Operators pump this lever to turn a ratchet drum, pulling up to 250 N at 208 mm from the pivot with gloved hands on a damp loading dock. Measured from the pivot and the lever's mid-plane, it holds two pressed bushes, 28 and 20 mm outside and 5.5 mm long, and straddles a wheel 44 mm across and 8 mm thick. An 8 mm pawl turns on a 6 mm pin 38.4 mm along and 14.4 mm up; the pin's M4 end starts 8 mm off the mid-plane. The pawl's leaf spring is screwed (M3) to a downward seat 52 mm along and 22 mm up, and a 6 mm pin enters the far cheek by 5 mm at 21 along, 12 up, to hold a nose hook 6 mm thick flat against it. The underside, 10 mm up, presses a roller 88 to 100 mm out. From the mid-plane, the hub has 11 mm of room on the near side and 17.5 mm on the far side, hook included; beyond the hub, the far wall stands 19 mm off. 3,000 are needed a year.

Three thousand a year carries a die, so the lever is cast in aluminium A380, then bored and powder coated. The fork is drawn out toward the underside by a slide. Its slot is 8.4 mm wide at the roof and widens with 1.3 degrees of draft a side. The roof leaves 4.5 mm of metal under the back.

The bar is 21 mm deep and 19 mm wide. Recesses in both flanks leave a 3 mm web, which evens out the section and saves mass. The bar is weakest where the fork ends, about 58 mm out: 250 N x 150 mm is 37.5 N m, or about 45 MPa before the effect of the slot's corner. That corner is the place to test.

A boss on the far flank gives the pin's M4 thread 7.5 mm of length. The end swells into a rounded bulb, 21.5 mm wide, that keeps the hand from slipping off. It is recessed too, so that it doesn't become a thick lump in the casting.

CAD program (FreeCAD, mm):

```python
"""Handle. From the pivot, in the mid-plane: x runs along the bar, y up toward its back, and -z to the far side."""

import FreeCAD as App
import Part
from FreeCAD import Vector
from math import acos, atan2, copysign, cos, degrees, hypot, radians, sin, tan


def polar(r, angle, about=(0, 0)):
    return about[0] + r * cos(radians(angle)), about[1] + r * sin(radians(angle))


BIG_HUB_BUSH, FAR_HUB_BUSH = (24, 28, 5.5, 0.055), (16, 20, 5.5, 0.055, (22, 6.3))  # the long flange centres the nose hook
BAR_LOW, BAR_TOP, BAR_W, BAR_EDGE = 10, 31, 19, 3
HUB_R, HUB_W, HUB_FACE, HUB_BLEND, HUB_CORNER = 22.5, 21.5, 34, 38, 3
HEEL, NECK = 14, 57.5
DIE_DRAFT = 1.5
BULB = [  # x, low, top, width, radius below, radius above
    (180, BAR_LOW, BAR_TOP, BAR_W, BAR_EDGE, BAR_EDGE), (187, 10, 31.2, 19, 3, 3.5), (194, 10, 32, 19.5, 3.5, 4),
    (201, 10.5, 34.5, 20.5, 4, 5.5), (208, 11.5, 38.5, 21.5, 4.5, 7), (214, 13.5, 42, 21.5, 5, 8), (219, 17, 42.5, 20.5, 5.5, 8.5),
    (223, 21.5, 40.5, 18, 5.5, 7), (226, 26.5, 38, 13, 4.5, 5), (227.5, 30, 35, 6, 2, 2)]
GROOVE = [(67.5, 20.5, 6), (195, 20.5, 6)]
DIMPLE = [(204, 28, 2), (209.5, 21.5, 5), (213.5, 26.5, 9)]
WEB, RECESS_DRAFT = 3, 4
FORK_W, FORK_DRAFT, FORK_ROOF, FORK_STEP, FORK_END, FORK_SEAT = 8.4, 1.3, 26.5, 45, 59.5, 22
PAWL_R = 41
PAWL_ANGLE = 20.5
PIN_D, PIN_THREAD = 6, (4, 7)
PIN_SEAT = 8
PIN_BOSS = (9, 15.5)
LEAF_SCREW = 8
DRIVE_PIN = polar(PAWL_R, PAWL_ANGLE)
DRIVE_LEAF_X = FORK_STEP - 1
HOOK_PIN = (21, 12)
HOOK_PIN_D = 6
HOOK_PIN_SEAT = 5


def belt(circles, z):
    """The outline round circles (x, y, r), given anticlockwise, at height z."""
    ways = [degrees(atan2(b[1] - a[1], b[0] - a[0]) - acos((a[2] - b[2]) / hypot(b[0] - a[0], b[1] - a[1])))
            for a, b in zip(circles, circles[1:] + circles[:1])]
    edges = []
    for k, (a, b) in enumerate(zip(circles, circles[1:] + circles[:1])):
        turn = (ways[k] - ways[k - 1]) % 360
        edges.append(Part.Arc(*(Vector(*polar(a[2], ways[k] - turn * t, a), z) for t in (1, 0.5, 0))).toShape())
        edges.append(Part.LineSegment(Vector(*polar(a[2], ways[k], a), z), Vector(*polar(b[2], ways[k], b), z)).toShape())
    return Part.Wire(edges)


def rounded(corners, inset=0):
    """A wire from corners (x, y, radius); anticlockwise ones can be inset."""
    points = [Vector(x, y, 0) for x, y, _ in corners]
    bends = []
    for before, here, after, corner in zip(points[-1:] + points[:-1], points, points[1:] + points[:1], corners):
        a, b = (here - before).normalize(), (after - here).normalize()
        a, b = Vector(-a.y, a.x, 0), Vector(-b.y, b.x, 0)  # normals to the left of both sides
        mitre = (a + b) * (1 / (1 + a.dot(b)))
        if corner[2]:
            r = copysign(corner[2], a.cross(b).z)
            centre = here + mitre * r
            bends.append([centre + n * (inset - r) for n in (a, (a + b).normalize(), b)])
        else:
            bends.append([here + mitre * inset])
    edges = []
    for bend, after in zip(bends, bends[1:] + bends[:1]):
        if len(bend) == 3:
            edges.append(Part.Arc(*bend).toShape())
        edges.append(Part.LineSegment(bend[-1], after[0]).toShape())
    return Part.Wire(edges)


def smoothed(rows):
    """The rows, with one more on a smooth curve between each two."""
    before, after = ([2 * a - b for a, b in zip(*pair)] for pair in (rows[:2], rows[:-3:-1]))
    runs = zip([before, *rows], rows, rows[1:], [*rows[2:], after])
    return [row for run in runs for row in (run[1], [(9 * (b + c) - a - d) / 16 for a, b, c, d in zip(*run)])] + rows[-1:]


def bar_section(x, low, top, width, r_low, r_top):
    half, lean = width / 2, width / 2 * tan(radians(DIE_DRAFT))
    wire = rounded([(low, 0, 0), (low + lean, -half, r_low), (top - lean, -half, r_top),
                    (top, 0, 0), (top - lean, half, r_top), (low + lean, half, r_low)])
    wire.Placement = App.Placement(Vector(x, 0, 0), App.Rotation(Vector(1, 1, 1), 120))  # x to y, y to z
    return wire


def drafted(corners, width):
    """The outline drawn out both ways from z = 0, with draft and round edges."""
    height = width / 2
    top = rounded(corners, height * tan(radians(DIE_DRAFT))).translated(Vector(0, 0, height))
    half = Part.makeLoft([rounded(corners), top], True, True)
    half = half.makeFillet(BAR_EDGE, [e for e in half.Edges
                                      if e.CenterOfMass.z > height - 0.01 and e.CenterOfMass.x < BULB[0][0]])
    return half.fuse(half.mirror(Vector(0, 0, 0), Vector(0, 0, 1)))


def make_fork_slot():
    """The room for wheel and drive pawl, drawn out toward the underside."""
    profile = rounded([(-40, -40, 0), (FORK_END + 1.5, -40, 0), (FORK_END, FORK_ROOF, 1), (FORK_END - 3, FORK_ROOF, 1),
                       (FORK_END - 3.3, FORK_SEAT, 0.8), (FORK_STEP, FORK_SEAT, 0.8), (FORK_STEP - 1, FORK_ROOF, 2), (-40, FORK_ROOF, 0)])
    roof, mouth = FORK_W / 2, FORK_W / 2 + (FORK_ROOF + 40) * tan(radians(FORK_DRAFT))
    ends = [(-40, -mouth), (FORK_ROOF + 1, -roof), (FORK_ROOF + 1, roof), (-40, mouth), (-40, -mouth)]
    wedge = Part.Face(Part.makePolygon([Vector(-70, y, z) for y, z in ends])).extrude(Vector(140, 0, 0))
    slot = Part.Face(profile.translated(Vector(0, 0, -10))).extrude(Vector(0, 0, 20)).common(wedge)
    return slot.makeFillet(0.6, [e for e in slot.Edges if e.CenterOfMass.x > -39 and e.CenterOfMass.y > -39
                                 and e.BoundBox.ZLength < FORK_W / 2])


def make_handle_blank():
    """The outside of the die casting, parted at z = 0."""
    front = degrees(atan2(BAR_TOP, HUB_CORNER) + acos(HUB_R / hypot(BAR_TOP, HUB_CORNER)))
    apex = polar(HUB_R / cos(radians(270 - front) / 2), (270 + front) / 2)
    outline = [(HUB_CORNER, BAR_TOP, 5), (*apex, HUB_R), (HEEL, -HUB_R, 10), (NECK, BAR_LOW, 3),
               (BULB[1][0], BAR_LOW, 0), (BULB[1][0], BAR_TOP, 0)]

    # bar and bulb
    root = 20  # the bar starts inside the hub
    bar = drafted(outline, BAR_W).common(Part.makeBox(BULB[0][0] - root, 200, 200, Vector(root, -100, -100)))
    bulb = Part.makeLoft([bar_section(*row) for row in smoothed(BULB)], True, False, False, 8)

    # hub
    blend = [(HUB_FACE + k * (HUB_BLEND - HUB_FACE), (HUB_W - k * (HUB_W - BAR_W)) / 2) for k in (0, 4)]
    profile = [(0, HUB_W / 2), *blend, *[(r, -z) for r, z in blend[::-1]], (0, -HUB_W / 2), (0, HUB_W / 2)]
    cheeks = Part.Face(Part.makePolygon([Vector(-r, 0, z) for r, z in profile]))
    cheeks = cheeks.revolve(Vector(0, 0, 0), Vector(0, 0, 1), 360)
    hub = drafted(outline, HUB_W).common(cheeks)
    blank = bar.fuse(hub).removeSplitter().fuse(bulb)

    # boss of the drive pin
    r, top, foot = PIN_BOSS[0] / 2, PIN_BOSS[1], BAR_W / 2 + 0.3
    profile = rounded([(0, top, 0), (0, PIN_SEAT, 0), (-r - 4, PIN_SEAT, 0), (-r - 0.4, foot, 1), (-r, top, 1)])
    boss = Part.Face(profile).revolve(Vector(0, 0, 0), Vector(0, 1, 0), 360)
    boss.Placement = App.Placement(Vector(*DRIVE_PIN, 0), App.Rotation(Vector(1, 0, 0), -90))
    blank = blank.fuse(boss)

    # recesses on both sides of the web
    for circles, floor in ((GROOVE, 3), (DIMPLE, 1)):
        sections = []
        for z in (WEB / 2, HUB_W / 2 + 1):
            grow = (z - BAR_W / 2) * tan(radians(RECESS_DRAFT))
            sections.append(belt([(x, y, r + grow) for x, y, r in circles], z))
        recess = Part.makeLoft(sections, True, True)
        recess = recess.makeFillet(floor, [e for e in recess.Edges if e.CenterOfMass.z < WEB / 2 + 0.01])
        blank = blank.cut(recess).cut(recess.mirror(Vector(0, 0, 0), Vector(0, 0, 1)))
    return blank


handle = (
    make_handle_blank()
    .cut(make_fork_slot())
    .cut(Part.makeCylinder(BIG_HUB_BUSH[1] / 2, HUB_W))
    .cut(Part.makeCylinder(FAR_HUB_BUSH[1] / 2, HUB_W, Vector(0, 0, -HUB_W)))
    .cut(Part.makeCylinder(HOOK_PIN_D / 2, HOOK_PIN_SEAT, Vector(*HOOK_PIN, -HUB_W / 2)))
)
handle = (
    handle
    .cut(Part.makeCylinder(PIN_D / 2, HUB_W + PIN_SEAT, Vector(*DRIVE_PIN, -PIN_SEAT)))
    .cut(Part.makeCylinder(PIN_THREAD[0] / 2, 2 * HUB_W, Vector(*DRIVE_PIN, -HUB_W)))
    .cut(Part.makeCylinder(3 / 2, 5.5, Vector(DRIVE_LEAF_X + LEAF_SCREW, FORK_SEAT, 0), Vector(0, 1, 0)))
)

result = handle
Part.show(result)
```
